- Closes the open side of a bar clamp's mechanism box and carries half the trigger's pivot. One per clamp, 100,000 a year.
- Datum: x from the box's front face, y from the bar's centre, z outward from its middle plane.
- Seat at z 8, inside a rim to z 11.2; opening x 2 to 79.5, top y 21. Lower edge: (2, -24), (20.5, -24), (32.5, -33.6), (66.2, -33.6), (70, -29.8), (79.5, -25).
- Sockets, 8 mm wide, floor z 6.5, for 2.9 mm screws: (6.4, 16.6), (6.6, -17), (50, 16.6), (48.3, -28.8), (63.5, -27.5).
- Trigger: 8.3 mm bore at (19, -7), z 3.2 to 7.5; 815 N.
- Bar: 18 mm wide in y, z up to 2.5, runs the length of the box; to be cleared.
- Drive plates: front face x 30, z up to 7.5, to be stopped at y 5; up to 190 N.
- Drive spring: 23.2 mm across, round the bar, x 35 to 57.
- Brake springs, 6 mm across, start at (66.6, 16.5) and (68.5, -14), run rearward and need side support.
- Sawdust, oil.

This is a structural lid, so I mould it in PA6-GF30, with every feature along one straight pull.

The wall is 2.5 mm. The drive spring reaches z 11.6, beyond the seat, so the lid bulges to z 14 over a trough of 12 mm radius. That leaves 2 mm of wall at the crest and 0.4 mm round the spring.

An 8 mm post carries the trigger, cored 3.4 mm to avoid a thick lump. Its load acts about 2.4 mm from the root: 815 x 2.4 / 48.6 = 40 MPa. The plates' stop is a 4 mm post. Alone it would be slender for 190 N, so a 1.8 mm rib backs it, 7.5 mm long in all, with 0.8 mm root radii. Two more ribs stand beside the brake springs.

Five 7.8 mm spigots enter the sockets by 1.5 mm. They key the lid sideways, so the screws do not take the pivot's load in shear, and they give depth to sink the heads.

CAD program (CadQuery, mm):

```python
"""Cover. Drawn with z outward, as in the brief, then mirrored: the finished part's outside faces -z."""

import math

import cadquery as cq

DRAFT, CORE_DRAFT, EDGE_R = 1, 0.6, 0.6  # draft on outer faces; on cores, ribs and slides
BOX_L = 81.5
BOX_TOP = 23
BOX_LOW = -24
BOX_HALF = 10.5
BOX = [(0, BOX_TOP, 3), (0, BOX_LOW, 2), (20.5, BOX_LOW, 35), (32.5, -33.3), (70, -29.8), (BOX_L, BOX_LOW, 4), (BOX_L, BOX_TOP, 3)]
BULGE_X, BULGE_L, BULGE_R, BULGE_TOP = 41, 61.5, 17.5, 14
ROOM_HALF = 8
TROUGH_R = 12
PIVOT, PIVOT_D, PIVOT_Z, PIVOT_CORE_D, PIVOT_BOSS_D = (19, -7), 8, 3.2, 3.4, 12  # posts on body and cover, either side of the bar
REST_Y, REST_D = 5, 4  # the posts that square the plates
REST_L, REST_RIB_T, REST_ROOT_R = 7.5, 1.8, 0.8  # a rib backs each post: plates that still bite a loaded bar are pulled onto it
SCREWS = [(6.4, 16.6), (6.6, -17), (50, 16.6), (48.3, -28.8), (63.5, -27.5)]  # the second boss stops the trigger, the last two are in the handle's root
BOSS_D = 8
SCREW_HOLE_D = 3.2
SCREW_SEAT_D = 5.8
SPIGOT_H, SPIGOT_PLAY = 1.5, 0.2  # the cover's bosses sink the screws' heads and key it to the body
COVER = [(2.25, 20.75, 1.5), (2.25, -23.8), (20.5, -23.8, 35), (32.5, -33.3), (66, -33.3), (79.1, -20.2), (79.1, 20.75, 1.5)]
COVER_CORNER = [(40, -33.3), (62.5, -33.3), (79.1, -25), (79.1, 0), (40, 0)]  # meets the cover's slanted edge at (69.5, -29.8)
TRIGGER_HALF = 7.5
HUB_R = 11
PLATE_X = PIVOT[0] + HUB_R
BRAKE_SPRING = (0.6, 6, 5, 15, 10.2)
BRAKE_SPRINGS = [(66.6, 16.5), (68.5, -14)]  # the upper one cocks the lever; the lower one keeps it on its pin while the bar is drawn through


def rect(x0, x1, y0, y1, r=0):
    return [(x0, y0, r), (x1, y0, r), (x1, y1, r), (x0, y1, r)]


def prism(corners, z0, z1, angle=DRAFT):
    """A wall, rib or pocket from its outline."""
    points = [c[:2] for c in corners]
    outline = cq.Sketch().polygon(points + points[:1])
    for x, y, *radius in corners:
        if any(radius):
            outline = outline.reset().vertices(cq.selectors.NearestToPointSelector((x, y, 0))).fillet(radius[0])
    feature = cq.Workplane().placeSketch(outline.reset()).extrude(abs(z1 - z0), taper=angle)
    if z1 < z0:
        feature = feature.mirror("XY")
    return feature.translate((0, 0, z0))


def post(d, z0, z1, at=(0, 0), angle=CORE_DRAFT, edge=0):
    """A round boss or a cored hole."""
    height = abs(z1 - z0)
    up = 1 if z1 > z0 else -1
    end_r = d / 2 - height * math.tan(math.radians(angle))
    cone = cq.Solid.makeCone(d / 2, end_r, height, cq.Vector(*at, z0), cq.Vector(0, 0, up))
    feature = cq.Workplane(obj=cone)
    if edge:
        feature = feature.faces(">Z" if up > 0 else "<Z").edges().fillet(edge)
    return feature


def vault(radius, crest, base, length):
    """A strip of a cylinder over the drive spring, with ends that slope 1 in 2."""
    x0, x1, rise = BULGE_X - length / 2, BULGE_X + length / 2, crest + 1 - base
    profile = (
        cq.Workplane("XZ")
        .polyline([(x0 - 1, base - 0.5), (x1 + 1, base - 0.5), (x1 - 2 * rise, crest + 1), (x0 + 2 * rise, crest + 1)])
        .close()
        .extrude(radius, both=True)
    )
    return cq.Workplane("YZ").center(0, crest - radius).circle(radius).extrude(BOX_L).intersect(profile)


def side_wall():
    """What body and cover both have: the bulge, the trough in it, the trigger's pivot, the plates' rest and a rib beside each brake spring."""
    bulge = vault(BULGE_R, BULGE_TOP, BOX_HALF, BULGE_L)
    rest = post(REST_D, TROUGH_R + 0.5, PIVOT_Z, (PLATE_X - REST_D / 2 + 0.05, REST_Y)).union(
        prism(rect(PLATE_X - REST_L, PLATE_X - REST_D / 2, REST_Y - REST_RIB_T / 2, REST_Y + REST_RIB_T / 2, 0.5), TROUGH_R + 0.5, PIVOT_Z, CORE_DRAFT)
    )
    # the rest's root, where it meets the trough's ceiling
    root = cq.selectors.BoxSelector((PLATE_X - REST_L - 1, 0, ROOM_HALF + 2), (PLATE_X + 1, 2 * REST_Y, TROUGH_R))
    trough = vault(TROUGH_R, TROUGH_R, ROOM_HALF, BULGE_L - 2).cut(rest).edges(root).fillet(REST_ROOT_R)
    posts = (
        post(PIVOT_BOSS_D, TROUGH_R + 0.5, TRIGGER_HALF + 0.25, PIVOT)
        .union(rest)
        .intersect(bulge.union(prism(BOX, 0, BOX_HALF, 0)))
        .union(post(PIVOT_D, ROOM_HALF, PIVOT_Z, PIVOT, edge=0.4))
    )
    for x, y in BRAKE_SPRINGS:
        posts = posts.union(prism(rect(x + 3.5, x + 9, y - 1, y + 1, 0.5), ROOM_HALF + 1, BRAKE_SPRING[1] / 2 + 0.3))
    return bulge, trough, posts


bulge, trough, posts = side_wall()
cover = (
    prism(COVER, ROOM_HALF, BOX_HALF)
    .union(prism(COVER_CORNER, ROOM_HALF, BOX_HALF))
    .faces(">Z")
    .edges()
    .fillet(EDGE_R)
    .union(bulge)
    .cut(trough)
    .union(posts)
)
for at in SCREWS:
    cover = cover.union(post(BOSS_D - SPIGOT_PLAY, ROOM_HALF, ROOM_HALF - SPIGOT_H, at, edge=0.3))
cover = (
    cover.cut(post(PIVOT_CORE_D, 0, BOX_HALF - 1, PIVOT))
    .copyWorkplane(cq.Workplane("XY", origin=(0, 0, BOX_HALF)))
    .pushPoints(SCREWS)
    .cboreHole(SCREW_HOLE_D, SCREW_SEAT_D, BOX_HALF - ROOM_HALF)
)

result = cover.mirror("XY")
```
